The returning blade of a band saw climbs inside the hollow column, and this piece walls it off from the cables there and closes the column's tube, which carries 3.2 kN of blade pull. Measured inward from the throat face and back from the front face, the widest blade runs 5.5 to 6.2 mm in and 17.5 to 42.5 mm back, and the two wheels reach 5.5 mm in, between 16 and 44 mm back. The piece joins the edge of the throat wall, 60.7 mm back, to the inside of the front wall, 2.7 mm back, whose edge lies 10 mm in; it runs 1,414 mm from base to roof, and 3,000 are needed a year.

Two edges have to be joined past a moving blade. A flat strip between them would lie about 3 mm in at the blade's rear edge and 7 mm in at its front edge, so it would cut through the blade's path. The piece is therefore an angle: a short floor that goes straight in from the throat wall, and a side that runs forward to the front wall.

The side's face lies 10 mm in, which leaves 3.8 mm to the blade. The floor's face is 58 mm back, 14 mm behind the wheels.

It is laser-cut from 2.66 mm S235 and folded once. Two separate strips would need another seam 1.4 m long. It runs unbroken from base to roof, since a gap would open the tube and let blade and cables meet.

The model, in FreeCAD:

```python
"""Column web. Floor and side of the channel in which the blade runs up."""

import math

import FreeCAD as App
import Part
from FreeCAD import Vector

WALL_T = 2.66
BASE_Z = 403
THROAT_X = 134
WEB_X = 144
CHANNEL_Y = 100
FRONT_Y = 158
TOP_Z = 1820
WALL_TOP = TOP_Z - WALL_T

# Section of the folded sheet; the inside radius is one thickness
r_in = WALL_T
r_out = r_in + WALL_T
cx = WEB_X - r_in
cy = CHANNEL_Y + r_in
centre = Vector(cx, cy, BASE_Z)
diagonal = Vector(math.sqrt(0.5), -math.sqrt(0.5), 0)

p1 = Vector(THROAT_X, CHANNEL_Y - WALL_T, BASE_Z)
p2 = Vector(cx, CHANNEL_Y - WALL_T, BASE_Z)
p3 = Vector(WEB_X + WALL_T, cy, BASE_Z)
p4 = Vector(WEB_X + WALL_T, FRONT_Y - WALL_T, BASE_Z)
p5 = Vector(WEB_X, FRONT_Y - WALL_T, BASE_Z)
p6 = Vector(WEB_X, cy, BASE_Z)
p7 = Vector(cx, CHANNEL_Y, BASE_Z)
p8 = Vector(THROAT_X, CHANNEL_Y, BASE_Z)

section = Part.Wire([
    Part.LineSegment(p1, p2).toShape(),
    Part.Arc(p2, centre + diagonal * r_out, p3).toShape(),
    Part.LineSegment(p3, p4).toShape(),
    Part.LineSegment(p4, p5).toShape(),
    Part.LineSegment(p5, p6).toShape(),
    Part.Arc(p6, centre + diagonal * r_in, p7).toShape(),
    Part.LineSegment(p7, p8).toShape(),
    Part.LineSegment(p8, p1).toShape(),
])

result = Part.Face(section).extrude(Vector(0, 0, WALL_TOP - BASE_Z))
Part.show(result)
```
